A camera board is mounted on the flat aluminium head of a small car's mast. Its back has flush solder joints and the heads of two M1.6 lens-holder screws, which must not touch the metal. Design what goes between them.

Measured from the lens axis: the board is 25 mm wide and runs from 8.7 below to 15.3 above. Its four M2 holes are 10.5 to each side, 6.5 below and 6 above. The lens-holder screws are 9 to each side, level with the axis. The mast's head is 2 mm thick, with tapped M2 holes to match, and its flat face begins 9.5 below the axis. The board is 1 mm thick, and the screws are 5 mm long. A ribbon cable runs close behind the head, so no screw may stick out there.

One a car, 2,000 a year, indoors.

The job is insulation at a fixed distance, so I choose a flat sheet that does not conduct: acrylic, cut by laser with no tool to pay for.

The screw length settles the thickness. The board takes 1 mm and the head 2, so a 2 mm spacer lets a 5 mm screw fill the whole thread and end flush, clear of the ribbon.

The outline is 25 x 24 mm with corners rounded at 1 mm, as wide as the board, and it starts where the head's flat face does. It supports the board over nearly its whole area, so tightening the corner screws does not bow it.

Four 2.2 mm holes pass the M2 screws. Two 4 mm holes give room to the heads of the lens-holder screws, which are 3.2 mm across and 1.3 mm high, and leave 1.5 mm of acrylic to the edge.

The part in CadQuery (millimetres):

```python
"""Camera spacer. y = 0 is where the head's flat face begins, 9.5 below the lens axis; z = 0 lies on the head."""

import cadquery as cq

SIDES = (1, -1)
M2_CLEAR = 2.2
MAST_WIDE = 25
HEAD_LONG = 24
CAMERA_HOLES = [(side * 10.5, up) for side in SIDES for up in (3, 15.5)]
SPACER_THICK = 2
LENS_UP = 9.5
HOLDER_SCREW_X = 9


result = (
    cq.Workplane("XY")
    .box(MAST_WIDE, HEAD_LONG, SPACER_THICK, centered=(True, False, False))
    .edges("|Z")
    .fillet(1)
    .faces(">Z")
    .workplane(origin=(0, 0, 0))
    .pushPoints(CAMERA_HOLES)
    .hole(M2_CLEAR)
    .pushPoints([(side * HOLDER_SCREW_X, LENS_UP) for side in SIDES])
    .hole(4)  # room for the screws of the lens holder
)
```
